A diver's hull cleaning cart needs at least 12 N of extra lift in sea water, 15 m deep, from a piece under its flat rear floor. Measure from the floor's underside and from the rear face of the cross rib that closes the floor's front end. The floor reaches 182 mm to each side near the rib and 129 mm at 140 mm behind it; a brake boss on the steering column begins 149 mm behind the rib, and the tyres pass 66 mm below the floor. A second buoyancy piece is bonded beneath, from the rib to 96 mm behind it, and needs a level seat 48 mm below the floor. Whatever stands on the hull must not catch the exposed sides. Ten are needed a year.

Lift per litre decides the material: extruded polystyrene foam of 45 kg/m³, which bears 700 kPa against the 150 kPa at 15 m. At ten a year it is routed from board.

The block is 48 mm thick, so its lower face comes level with the seat that the next piece needs. It starts 2 mm behind the rib and is 140 mm long, which keeps it clear of the brake boss. In plan it widens from 228 mm at the rear to 354 mm at the rib, inside the floor's edge.

The rear and both sides keep a 2 mm upright land at the floor and then slope at 45°, so they ride over obstacles. The front stays upright, as the rib covers it. About 1.45 L remain, which lift 1.45 x (1.025 − 0.045) = 1.42 kg, or 13.9 N.

The rear slope takes 46 mm off the lower face, which so ends 96 mm behind the rib, just where the next piece ends. Near the rib the lower face is 253 mm wide, and that piece 252 mm. On a block 138 mm long, and 236 to 340 mm wide, that piece would stand out by 2 mm at the rear, and by up to 5 mm at each side near the rib, as a ledge that can catch.

The model, in build123d:

```python
"""Rear belly float, drawn upside down: z runs down from the floor's underside at z = 0.

x runs forward, and the rear face of the cross rib is at x = -56.
"""

from build123d import *

FRONT_DEPTH = 107.5
REAR_DEPTH = 59.5
FLANK_Y = 184
FLANK_HALF = 56
REAR_BELLY_T = FRONT_DEPTH - REAR_DEPTH
BELLY_LAND = 2
REAR_BELLY_HALF = [(-198, 114), (-FLANK_HALF - 2, 177)]  # the slopes leave the whole seat of the next piece


def outline(points, plane=Plane.XY, corner=0):
    with BuildSketch(plane) as sketch:
        with BuildLine():
            Polyline(*points, close=True)
        make_face()
        if corner:
            fillet(sketch.vertices(), corner)
    return sketch.sketch


def both_sides(half):
    """An outline that is symmetric about x, from its +y half."""
    return [*half, *((x, -y) for x, y in reversed(half))]


def run_on(half, by):
    """An outline drawn on past its front end, so that no slope starts there."""
    (x0, y0), (x1, y1) = half[-2:]
    return both_sides([*half[:-1], (x1 + by, y1 + by * (y1 - y0) / (x1 - x0))])


REAR_BELLY_SLOPES = run_on(REAR_BELLY_HALF, REAR_BELLY_T)
half = REAR_BELLY_HALF
slopes = REAR_BELLY_SLOPES
thickness = REAR_BELLY_T

with BuildPart() as block:
    extrude(outline(slopes), thickness, dir=(0, 0, 1))
    for corner, after in zip(slopes, [*slopes[1:], slopes[0]]):
        inward = (Vector(after) - Vector(corner)).normalized().rotate(Axis.Z, -90)
        split(bisect_by=Plane((*corner, BELLY_LAND), z_dir=inward - Vector(0, 0, 1)))
    extrude(outline(both_sides([(half[0][0], 2 * FLANK_Y), (half[-1][0], 2 * FLANK_Y)])), thickness, dir=(0, 0, 1), mode=Mode.INTERSECT)

result = block.part
```
